- Keeps two opposed racks in step in an air gripper
- Datum: its underside, on the axis
- Racks: module 0.5, 20° pressure angle, pitch lines 5 mm either side of the axis; piston centres at height 1.2
- Each rack has a cross slot on top, floor at height 3.15; above that the slot interrupts the rack's teeth
- Runs on a fixed 3 mm hardened shaft, top at 6.2
- Pocket 11.4 mm across; a flat steel ceiling at 6.3 is all that keeps it down
- Torque up to 0.18 N m, swinging through 46° and back at 120 cycles a minute
- Dropped onto the shaft from above, between racks already in place
- Greased once; 5,000 a year

Pitch lines 5 mm out and module 0.5 fix 20 teeth and an 11 mm tip circle, which leaves 0.2 mm to the pocket wall.

A torque of 0.18 N m is 36 N at the pitch line, under 100 MPa at the tooth root, so wear decides the material. I hob it from 16MnCr5 and case-harden it: hard flanks over a tough core. Bore and thrust face are ground afterwards.

The teeth are 3.1 mm wide, so with the pinion resting on its underside they end 0.05 mm below the slots in the racks. A 5.5 mm hub carries on to 6.15 mm, so the ceiling holds the pinion down with 0.15 mm of end play and the bore gets twice the length of the teeth. The bore is 3.03 mm.

Because it drops in blind, the lower tooth tips have a 0.5 mm lead-in and the bore 0.3 mm chamfers. Each tooth is thinned by 0.06 mm for backlash.

The part in CadQuery (millimetres):

```python
"""Pinion."""

import math
import cadquery as cq

LEAD_IN = 0.3
MODULE = 0.5
PINION_TEETH = 20
PRESSURE_ANGLE = 20
BACKLASH = 0.06  # 0.04 once the rack is plated
PINION_FACE, PINION_H, HUB_D, PINION_BORE, TOOTH_LEAD_IN = 3.1, 6.15, 5.5, 3.03, 0.5
PITCH_R = MODULE * PINION_TEETH / 2
RACK_PITCH = math.pi * MODULE


def tooth_flank():
    """Points of one involute flank, from the base circle to the tip, of a tooth that lies on +X."""
    pressure = math.radians(PRESSURE_ANGLE)
    base_r, tip_r = PITCH_R * math.cos(pressure), PITCH_R + MODULE
    half = (RACK_PITCH / 2 - BACKLASH) / (2 * PITCH_R) + math.tan(pressure) - pressure
    rolls = [math.sqrt((tip_r / base_r) ** 2 - 1) * k / 5 for k in range(6)]
    polar = [(base_r * math.hypot(1, t), half - t + math.atan(t)) for t in rolls]
    return [(r * math.cos(a), r * math.sin(a)) for r, a in polar]


root_r, flank = PITCH_R - 1.25 * MODULE, tooth_flank()
other = [(x, -y) for x, y in flank]
tooth = (
    cq.Workplane("XY")
    .spline(other)
    .threePointArc((PITCH_R + MODULE, 0), flank[-1])
    .spline(flank[::-1])
    .lineTo(flank[0][0] / 2, flank[0][1] / 2)
    .lineTo(other[0][0] / 2, other[0][1] / 2)
    .close()
    .extrude(PINION_FACE)
)
tooth_lead_in = (
    cq.Workplane("XZ")
    .moveTo(PITCH_R + MODULE, 0)
    .polygon(4, 2 * TOOTH_LEAD_IN)
    .revolve(360, (0, 0), (0, 1))
)
hub = cq.Workplane("XY").circle(HUB_D / 2).extrude(PINION_H)

pinion = (
    cq.Workplane("XY")
    .circle(root_r)
    .extrude(PINION_FACE)
    .polarArray(0, 0, 360, PINION_TEETH)
    .eachpoint(lambda loc: tooth.val().moved(loc), combine=True)
    .cut(tooth_lead_in)
    .union(hub)
    .faces(">Z")
    .workplane()
    .hole(PINION_BORE)
)
result = pinion.edges("%CIRCLE").edges(cq.selectors.RadiusNthSelector(0)).chamfer(LEAD_IN)
```
